Along each side of a driverless vehicle runs an open slot, through which safety scanners look. Behind it turn the wheels. We need the piece that closes the slot's bottom and back, over the full straight length of 3,160 mm.

Measured inward (y) from the skirt's outer face and upward (z) from the skirt's top edge:

- The skirt is 5 thick, and is the only thing to fix to.
- The upper band's lower edge is at z = 52.
- The scanners' axes are at y = 88. Their beam runs lengthwise at z = 27 and must pass freely.
- Frame plates end at y = 108 below z = 72, and reach out over the slot above that.
- Corner pieces continue the slot's floor at z = 0.
- Someone may lean on it with 300 N. Coolant and cleaning water splash it.
- 40 a year.

The slot needs a floor and a back wall, and one fold makes both. The liner is laser-cut from 3 mm S235, folded once to an L with a 4 mm inside radius, welded along the skirt and coated with it.

The ledge starts at the skirt's inner face, with its top level with the skirt's edge, so it runs on into the corner pieces. The wall's front face is at y = 100. That leaves 12 mm behind the scanners' axes for the beam, and the wall's back at 103 stays 5 clear of the frame plates.

The wall rises to z = 62. It overlaps the band's lower edge by 10, so there is no level way in, and ends 10 below the frame plates above.

A 300 N push down on the wall bends the ledge at the skirt: 300 x 98 = 29 N m. Spread over 200 mm of length, that is about 98 MPa. The upright wall also stiffens the ledge lengthwise.

CAD program (CadQuery, mm):

```python
"""Side liner. Ledge and wall that close the scanner slot: the skirt's outer face at y = 0, its top at z = 0."""

import cadquery as cq

LENGTH = 3500
SKIRT_TOP = 138
SKIRT_T = 5
SKIRT_LEG = 170
LINER_T, LINER_INSET, LINER_TOP, LINER_R = 3, 100, 200, 4  # ledge and wall at the back of the scanner slot

wall = LINER_INSET + LINER_T
top = LINER_TOP - SKIRT_TOP
bend = LINER_INSET - LINER_R  # where the ledge turns up into the wall

liner = (
    cq.Workplane("YZ")
    .moveTo(SKIRT_T, -LINER_T)
    .lineTo(bend, -LINER_T)
    .tangentArcPoint((wall, LINER_R), relative=False)
    .lineTo(wall, top)
    .lineTo(LINER_INSET, top)
    .lineTo(LINER_INSET, LINER_R)
    .tangentArcPoint((bend, 0), relative=False)
    .lineTo(SKIRT_T, 0)
    .close()
    .extrude(LENGTH / 2 - SKIRT_LEG, both=True)
)

result = liner
```
